- Joins the poles of two neighbouring battery cells in series.
- Poles: flat aluminium weld faces, 18 mm across and level, 51.5 mm apart. The spacing is the same within a row and from row to row.
- Current: 50 A steadily, 100 A for five minutes.
- Movement: the cells swell and shrink over ten years of daily cycling, so the poles shift slightly against each other.
- Midway between the poles a plastic rib may stand up to 2.5 mm above the weld faces.
- On top, midway, a sense tab is welded on and sealed with a bead 8 mm wide. It must keep clear of the pole welds.
- Room: 22 mm round each pole centre is free.
- 15 in each module, 60,000 a year.

With 60,000 a year, all for one pole spacing, a single progressive die makes every link. I choose aluminium 1050-H14: it laser-welds to aluminium poles, conducts well and is soft enough to give.

- **Section, 30 × 2 mm.** At 100 A it carries 100 / 60 = 1.7 A/mm². Over some 55 mm of path the link has about 26 microohm and loses 0.26 W.
- **Hump, 4 mm high.** A flat strip would pass any shift of the cells straight into the welds; the hump bends instead. It also clears the rib by 1.5 mm.
- **Hump's top.** About 8.5 mm stays flat between the bends, enough for the 8 mm bead, and it lies well away from both pole welds.
- **Ends.** They reach 13 mm past the pole centres, so metal surrounds the whole weld face.
- **Holes, 4 mm.** One over each pole shows its centre before welding.
- **Bends.** They run at 45° with an inner radius of 2 mm, equal to the thickness.

The part in FreeCAD (millimetres):

```python
"""Cell link. Laser-welded to two poles; the hump gives as the cells swell."""

import math
import FreeCAD as App
import Part
from FreeCAD import Vector

CELL_T = 50
PAD_GAP = 1.5
CELL_PITCH = CELL_T + PAD_GAP
LINK_W, LINK_T, LINK_END, LINK_SIGHT, LINK_R = 30, 2, 13, 4, 3
HUMP_H, HUMP_TOP, HUMP_ANGLE = 4, 11, 45
HUMP_FOOT = HUMP_TOP / 2 + HUMP_H / math.tan(math.radians(HUMP_ANGLE))


def bent_section(points, thickness, radius):
    """The section of a sheet whose middle line runs through the points."""
    across = Vector(0, thickness / 2, 0)
    line = [Vector(x, 0, z) for x, z in points]
    start = line[0] - (line[1] - line[0]).normalize().cross(across)
    edges = []
    # out along one side of the sheet, back along the other
    for path in (line, line[::-1]):
        ways = [(b - a).normalize() for a, b in zip(path, path[1:])]
        side_start = path[0] + ways[0].cross(across)
        side_end = path[-1] + ways[-1].cross(across)
        edges.append(Part.LineSegment(start, side_start).toShape())
        start = side_start
        for point, before, after in zip(path[1:-1], ways, ways[1:]):
            mitre = (before + after).cross(across) * (1 / (1 + before.dot(after)))
            corner = point + mitre
            inward = (after - before).normalize()
            r = radius if inward.dot(mitre) > 0 else radius + thickness
            half = before.getAngle(after) / 2
            bend_start = corner - before * (r * math.tan(half))
            bend_middle = corner + inward * (r / math.cos(half) - r)
            bend_end = corner + after * (r * math.tan(half))
            edges.append(Part.LineSegment(start, bend_start).toShape())
            edges.append(Part.Arc(bend_start, bend_middle, bend_end).toShape())
            start = bend_end
        edges.append(Part.LineSegment(start, side_end).toShape())
        start = side_end
    return Part.Face(Part.Wire(edges))


def humped_line(start, end):
    """The middle line of a cell link, with its hump at 0."""
    low, high = LINK_T / 2, LINK_T / 2 + HUMP_H
    return [(start, low), (-HUMP_FOOT, low), (-HUMP_TOP / 2, high), (HUMP_TOP / 2, high), (HUMP_FOOT, low), (end, low)]


end = CELL_PITCH / 2 + LINK_END
section = bent_section(humped_line(-end, end), LINK_T, LINK_T)
link = section.translated(Vector(0, -LINK_W / 2, 0)).extrude(Vector(0, LINK_W, 0))
ends = [
    e for e in link.Edges
    if abs(abs(e.CenterOfMass.x) - end) < 0.01 and abs(abs(e.CenterOfMass.y) - LINK_W / 2) < 0.01
]
link = link.makeFillet(LINK_R, ends)
for x in (-CELL_PITCH / 2, CELL_PITCH / 2):
    link = link.cut(Part.makeCylinder(LINK_SIGHT / 2, LINK_T + 2, Vector(x, 0, -1)))

result = link
Part.show(result)
```
